- Carries one finger of an air gripper and slides 4 mm outward from closed. 6,000 a year.
- Datum: floor of its guide slot and the gripper's axis, jaw closed.
- Guide, anodised aluminium: T-slot 16 wide and 7.00 high, neck 8.02 wide, open at radius 31. The gripper's face is at height 12.
- A cover plate lies over the inner end, underside at height 11, with a notch 8.6 wide from radius 8.5 outward.
- Drive: a T-track in a cam that moves along the axis. Its floor leans 40° from the axis and passes radius 4.5 at height 5.55, running down and outward. Track 7.8 wide, 3 high, mouth 4.2, lips 2.5 thick, roots R0.5. It pushes and pulls.
- Finger: seat 8 h9 wide at height 15, 3 H9 cross slot at radius 20.5, two M4 screws 11.4 apart.
- Load on the finger: 182 N inward or 165 N outward, 30 mm in front of the face. Greased once, dry air.

The finger load tips the jaw in its slot with 182 × 38.5 = 7.0 N m, and the jaw has to slide under that. So it is 16MnCr5, milled, case hardened 0.4 mm deep to 58 HRC, with the slides ground. Small reliefs at the neck's roots let the wheel run out.

The flange is 6.95 mm thick and the neck 7.97 mm wide, which leaves 0.05 mm of play in height and in width. The neck's sides also make the finger seat.

The inner end is cut to an inclined hook, 7.5 × 2.88 mm, with 0.06 mm to the track's floor and to its lips. Chamfers of 0.6 mm clear the R0.5 roots. Its 2.7 mm neck has R0.5 roots that stay clear of the lips even when the hook lies to one side.

The pads are 21 mm long, which leaves 4.8 mm from each M4 axis to the end. Inward of them a 7 mm nose runs 0.4 mm below the plate. Its corners are bevelled to find slot and track.

The part in CadQuery (millimetres):

```python
"""Jaw. x runs outward from the inner end of its pads, z up from the floor of its guide slot."""

from math import radians, tan
import cadquery as cq

WEDGE = 40                                  # lean of the tracks from the axis
HOOK_PLAY = 0.06                            # of a jaw's hook to the floor of its track, and to the lips
PITCH = {3: 0.5, 4: 0.7, 5: 0.8}            # ISO metric coarse
DRILL_POINT = 140
EDGE, SMALL_EDGE = 0.3, 0.15                # chamfers on edges and on the mouths of holes
GRIND = 0.1                                 # what the grinder takes off a face
UNDERCUT, UNDERCUT_W = 0.2, 0.8             # relief beside a ground face
ROOT_R = 0.5                                # inside corners of tracks and hooks
BODY_L = 44
NECK_W, SLOT_W = 8, 16
SLOT_Z = 32
SLOT_H = 7
PLATE_T = 1
PLATE_Z = BODY_L - PLATE_T
SEAT_DEPTH = 2
RING_T = 1.75
CAP_Z = SEAT_DEPTH + RING_T
CAP_T = 4.5
PISTON_Z = CAP_Z + CAP_T
PISTON_L = 9.5
SOCKET = 4                                  # depth of the cam's stem in the piston
CAM_Z = PISTON_Z + PISTON_L - SOCKET
STEM_L = 15.3
HEAD_H = 8.5
CAM_L = STEM_L + HEAD_H
TRACK_R = 4.5                               # radius of a track's floor at the front of the head
TRACK_H = 3
JAW_R, JAW_L, JAW_H = 10, 21, 15            # JAW_R: from the gripper's axis to the inner end of the pads (x = 0) when closed
JAW_W, JAW_EDGE = NECK_W - 0.03, 0.25       # finger seat 8 h9
FLANGE_W, FLANGE_PLAY = 15.6, 0.025         # play above and below
FLANGE_T, FLANGE_TOP = SLOT_H - 2 * FLANGE_PLAY, SLOT_H - FLANGE_PLAY
KEY_BAND = 0.012                            # plus or minus, about the middle of H9
KEY_W, KEY_DEPTH = 3 + KEY_BAND, 2          # cross slot 3 H9 for the finger's key
FINGER_M, FINGER_PITCH = 4, 11.4
FINGER_THREAD, FINGER_DRILL = 8, 9.3
NOSE_L, NOSE_H = 7, PLATE_Z - SLOT_Z - 0.4  # the nose runs under the plate
HOOK_W, HOOK_NECK, HOOK_GAP = 7.5, 2.7, 3   # the neck's roots clear the lips through the hook's side play
HOOK_EDGE = ROOT_R + 0.1                    # these chamfers clear the roots of the track
NOSE_LEAD = 0.7                             # lead-in to the slot and to the track
CAM_TRACK = cq.Location((TRACK_R, 0, CAM_L), (0, 1, 0), 90 - WEDGE)
JAW_TRACK = cq.Location((-JAW_R, 0, CAM_Z - SLOT_Z)) * CAM_TRACK
UP = (True, True, False)
OUTWARD = (False, True, False)


def turned(*outline):
    """A solid of revolution about z, from (radius, height) corners."""
    return cq.Workplane("XZ").polyline(outline).close().revolve(360, (0, 0), (0, 1))


def point_length(d):
    return d / 2 / tan(radians(DRILL_POINT / 2))


def tapped(m, thread, depth, sink=EDGE):
    """The room of a countersunk, tapped blind hole below z = 0."""
    core = m - PITCH[m]
    return turned((0, 0), (0, -depth - point_length(core)), (core / 2, -depth), (core / 2, -thread),
                  (m / 2, -thread), (m / 2, -sink), (m / 2 + sink, 0))


finger_hole = tapped(FINGER_M, FINGER_THREAD, FINGER_DRILL, SMALL_EDGE)

# T-section, over the length of nose and pads
neck = (
    cq.Workplane("XY", origin=(-NOSE_L, 0, FLANGE_TOP))
    .box(NOSE_L + JAW_L, JAW_W, JAW_H - FLANGE_TOP, centered=OUTWARD)
)
jaw = (
    cq.Workplane("XY", origin=(-NOSE_L, 0, FLANGE_PLAY))
    .box(NOSE_L + JAW_L, FLANGE_W, FLANGE_T, centered=OUTWARD)
    .edges("|X").chamfer(EDGE)
    .union(neck)
)

# step down to the nose, and cross slot between the pads
step = cq.Workplane("XY", origin=(-NOSE_L, 0, NOSE_H)).box(NOSE_L, NECK_W, JAW_H, centered=OUTWARD)
key_slot = (
    cq.Workplane("XY", origin=(JAW_L / 2, 0, JAW_H - KEY_DEPTH))
    .box(KEY_W, NECK_W, KEY_DEPTH, centered=UP)
)
jaw = jaw.cut(step).cut(key_slot).faces(">Z").edges().chamfer(JAW_EDGE)

# finger threads
for x in (JAW_L / 2 - FINGER_PITCH / 2, JAW_L / 2 + FINGER_PITCH / 2):
    jaw = jaw.cut(finger_hole.translate((x, 0, JAW_H)))

# grinding relief at each root of the neck
relief = (
    cq.Workplane("XY", origin=(0, 0, FLANGE_TOP + GRIND))
    .pushPoints([(0, -JAW_W / 2), (0, JAW_W / 2)])
    .box(JAW_L, 2 * UNDERCUT, UNDERCUT_W, centered=OUTWARD)
)
jaw = jaw.cut(relief)

# hook: all is cut away along the slope but a chamfered head on a neck with round roots
room_top = TRACK_H + HOOK_GAP
hook_top = TRACK_H - HOOK_PLAY
room = (
    cq.Workplane("YZ")
    .moveTo(0, room_top - JAW_L)
    .lineTo(SLOT_W, room_top - JAW_L)
    .lineTo(SLOT_W, room_top)
    .lineTo(HOOK_NECK / 2 + ROOT_R, room_top)
    .tangentArcPoint((-ROOT_R, -ROOT_R))
    .lineTo(HOOK_NECK / 2, hook_top + ROOT_R)
    .tangentArcPoint((ROOT_R, -ROOT_R))
    .lineTo(HOOK_W / 2 - HOOK_EDGE, hook_top)
    .lineTo(HOOK_W / 2, hook_top - HOOK_EDGE)
    .lineTo(HOOK_W / 2, HOOK_PLAY + HOOK_EDGE)
    .lineTo(HOOK_W / 2 - HOOK_EDGE, HOOK_PLAY)
    .lineTo(0, HOOK_PLAY)
    .close()
    .extrude(JAW_L, both=True)
    .mirror("XZ", union=True)
)
jaw = jaw.cut(cq.Workplane(obj=room.val().moved(JAW_TRACK)))

# lead-in at both corners of the nose
lead_in = (
    cq.Workplane("XY")
    .pushPoints([(-NOSE_L, -HOOK_W / 2), (-NOSE_L, HOOK_W / 2)])
    .polygon(4, 2 * NOSE_LEAD)
    .extrude(JAW_H)
)
jaw = jaw.cut(lead_in)

result = jaw
```
